A gas analyser's ion source is a stack of electrodes on four screws. This one draws ions from the anode toward the mass filter.

Angles are seen from the source end.

- Behind it is an earthed base with a 3.5 mm aperture; in front is the anode plate with an 8 mm opening. All are on one axis.
- M2 screws, at earth potential, pass 10 mm off axis at 0, 90, 180 and 270°.
- Ceramic spacers on the screws, 4.4 mm across and 1.5 mm high, stand behind and in front. The rear ones have noses, 3.1 mm across and 0.35 mm high, to centre this electrode.
- Its own 1.6 mm lead arrives from behind, 11.5 mm off axis at 150°.
- Other leads pass on the same circle at 120, 240, 300 and 330°.
- Voltages stay below 100 V; keep 0.4 mm between conductors.
- The surrounding pipe has a 34.9 mm bore and is earthed.
- Vacuum, baked at 200 °C. Yearly need: 1,000.

All the interfaces are holes at right angles to one plane, so a flat laser-cut disc of 304L does the job.

The centre opening is 5 mm, between the anode's 8 mm and the base's 3.5 mm. The three openings narrow in steps toward the filter.

Four 3.3 mm holes drop over the spacers' 3.1 mm noses, which centre the disc 0.65 mm from the earthed screws; play takes at most 0.2 mm of that. At 0.8 mm thick, the disc is deeper than the 0.35 mm noses, so they cannot touch the spacers in front.

The disc's own lead fits a 1.7 mm hole, where a laser spot joins it. The four passing leads have 3.6 mm holes, with 1 mm of clearance all round.

An outside diameter of 30 mm leaves 1.7 mm of metal beyond the passing leads' holes, about twice the thickness, so the rim survives cutting and handling. The earthed pipe is then 2.45 mm away.

CAD program (OpenSCAD, mm):

```openscad
// Focus plate.

$fn = 96;

PIN_R = 11.5;
PIN_HOLE = 1.7;
// Pin angles
TP = 120;
FOCUS = 150;
FIL_MINUS = 240;
FIL_PLUS = 300;
ANODE = 330;
LEAD_CLEAR = 3.6;
SUPPORT_D = 30;
STACK_R = 10;
SPACER_HOLE = 3.3;
ELECTRODE_T = 0.8;
LENS_HOLE = 5;
QUARTERS = [0, 90, 180, 270];

// Places on a circle, pointing along its axis.
module around(r, angles) {
    for (a = angles)
        rotate(a) translate([r, 0]) children();
}

t = ELECTRODE_T;
opening = LENS_HOLE;
hole = SPACER_HOLE;
own = FOCUS;
passing = [ANODE];

linear_extrude(height = t)
    difference() {
        circle(d = SUPPORT_D);
        circle(d = opening);
        around(STACK_R, QUARTERS) circle(d = hole);
        around(PIN_R, [own]) circle(d = PIN_HOLE);
        around(PIN_R, concat([FIL_PLUS, FIL_MINUS, TP], passing))
            circle(d = LEAD_CLEAR);
    }
```
